- A thin curved door closes the side opening of a cylindrical robot body. This part presses one upright edge of the door against the body between its screws.
- Datum: the body's axis and lower end; angles from the opening's middle.
- Door: 1.5 mm sheet, 141.5 mm outside radius, 672 mm high. It overlaps the body from 40.5° to 47.7°.
- Screws: eight M3 pan heads, 2.4 mm high, at 45°, from 42 to 630 mm in steps of 84.
- The body is lowered through a hole of 146 mm radius, with the screws in place.
- Both edges of the door need one, on opposite sides: 300 a year.
- Clean room; the screws come out at every service.

With screws 84 mm apart, the door's thin edge could lift between them and leave gaps. A strip under the heads spreads their force along the whole edge.

The lowering hole leaves 146 − 141.5 − 2.4 = 2.1 mm for it. A 1 mm sheet of 5052 keeps about 1 mm free, and still adds to the stiffness of the 1.5 mm door.

It is laser-cut with its holes, then pressed to the door's radius in a press brake, between a rounded punch and a urethane pad, as it is too narrow for bending rolls. The width is the overlap itself, about 18 mm along the arc, so the force lands where there is body behind the door. The 3.4 mm holes lie nearer the outer edge, as the body's threads do.

First and last holes are both 42 mm from an end. Turned end for end, the same strip therefore fits the other side, and one part serves both edges.

CAD program (CadQuery, mm):

```python
"""Cover strip."""

import math
import cadquery as cq

BODY_R = 140
BODY_H = 672
COVER_T = 1.5
COVER_STRIP_T = 1
OPENING = 40.5
COVER_HALF = 47.7
COVER_ROW = 45
COVER_SCREW_Z = [42 + 84 * k for k in range(8)]
CLEARANCE = {3: 3.4, 4: 4.5, 5: 5.5, 6: 6.6}


def polar(r, angle):
    return r * math.cos(math.radians(angle)), r * math.sin(math.radians(angle))


STRIP_R = BODY_R + COVER_T + COVER_STRIP_T
STRIP_INNER_R = STRIP_R - COVER_STRIP_T
STRIP_MIDDLE = (OPENING + COVER_HALF) / 2

strip = (
    cq.Workplane("XY")
    .moveTo(*polar(STRIP_INNER_R, OPENING))
    .lineTo(*polar(STRIP_R, OPENING))
    .threePointArc(polar(STRIP_R, STRIP_MIDDLE), polar(STRIP_R, COVER_HALF))
    .lineTo(*polar(STRIP_INNER_R, COVER_HALF))
    .threePointArc(polar(STRIP_INNER_R, STRIP_MIDDLE), polar(STRIP_INNER_R, OPENING))
    .close()
    .extrude(BODY_H)
)

# radial screw holes, drawn on a plane through the body's axis with x along the strip
screws = (
    cq.Workplane(cq.Plane(origin=(0, 0, 0), xDir=(0, 0, 1), normal=(*polar(1, COVER_ROW), 0)))
    .pushPoints([(z, 0) for z in COVER_SCREW_Z])
    .circle(CLEARANCE[3] / 2)
    .extrude(STRIP_R + 1)
)

result = strip.cut(screws)
```
